Each caster of our indoor robot moves up and down on a sprung leg; please design the sliding part. Heights are from its lower end, with the caster fully down.

The caster screws in from below with an M10 × 15 stem. Two plain bushes guide the leg: one of 16 mm bore from 8.3 to 23.3 mm, one of 12 mm bore from 70.7 to 80.7 mm. The stroke is 8 mm up. A coil spring, 12.9 mm inside and 16.5 mm outside, pushes down on the leg at 26 mm height. At the top, an M6 screw holds an 18 mm washer, which must land on the housing's end at 81 mm and so stop the leg.

A loaded caster carries about 110 N. Hitting a lip at full speed may bend the leg with an estimated 50 N m at the lower bush. It should be rare. We need 4,000 a year.

The two bush bores already suggest a stepped pin, and the step can carry the spring. It is turned from C45 bar, ground on both running diameters and nickel plated against rust and wear.

The foot is 15.97 mm and the tail 11.97 mm, 0.03 mm under the bushes' nominal bores. The step at 26 mm stays clear of the lower bush when down and moves away from it when the leg rises. Total length is 81 mm, so the washer clamps on the end and meets the housing there.

The M10 thread is 17.5 mm deep for the 15 mm stem and leaves 3 mm of wall. The M6 thread is 12 mm deep.

The neck just above the step is the weak section. Of the 50 N m, about 41 reach it: 41,000 / 168 = about 244 MPa, before the step's notch effect. C45 survives that now and then, but not as a daily load.

CAD program (CadQuery, mm):

```python
"""Caster plunger."""

import math
import cadquery as cq

PITCH = {3: 0.5, 4: 0.7, 5: 0.8, 6: 1.0, 10: 1.5}  # ISO 261 coarse threads
STEM_D = 10
STROKE = 8
TOWER_H = 73
LOWER_BUSH = (16, 18, 15)
UPPER_BUSH = (12, 14, 10)
PLUNGER_L, PLUNGER_FOOT, PLUNGER_PLAY, PLUNGER_THREADS = STROKE + TOWER_H, 26, 0.03, (17.5, 12)  # ground f7


def turned(*profile):
    """Round piece from its half section (radius, z)."""
    return cq.Workplane("XZ").polyline(profile).close().revolve(360, (0, 0, 0), (0, 1, 0))


def tap_drill_depth(m, depth):
    return depth + 3 * PITCH[m]


def tapped(m, depth):
    """The room of a blind tapped hole that runs down from z = 0."""
    r, deep = (m - PITCH[m]) / 2, tap_drill_depth(m, depth)
    return turned((0, 0), (m / 2, 0), (m / 2, -depth), (r, -depth), (r, -deep), (0, -deep - r * math.tan(math.radians(20))))


def plunger_profile(stock=0):
    """Outside of the plunger (radius, z); stock: on the diameter, for grinding."""
    foot, tail = ((bush[0] - PLUNGER_PLAY) / 2 for bush in (LOWER_BUSH, UPPER_BUSH))
    more = stock / 2
    return [(foot - 0.4, 0), (foot + more, 0.4 + more), (foot + more, PLUNGER_FOOT - 0.3 - more), (foot - 0.3, PLUNGER_FOOT), (tail + more, PLUNGER_FOOT),
            (tail + more, PLUNGER_L - 0.6 - more), (tail - 0.6, PLUNGER_L)]


plunger = (
    turned((0, 0), *plunger_profile(), (0, PLUNGER_L))
    .cut(tapped(STEM_D, PLUNGER_THREADS[0]).rotate((0, 0, 0), (1, 0, 0), 180))
    .cut(tapped(6, PLUNGER_THREADS[1]).translate((0, 0, PLUNGER_L)))
)

result = plunger
```
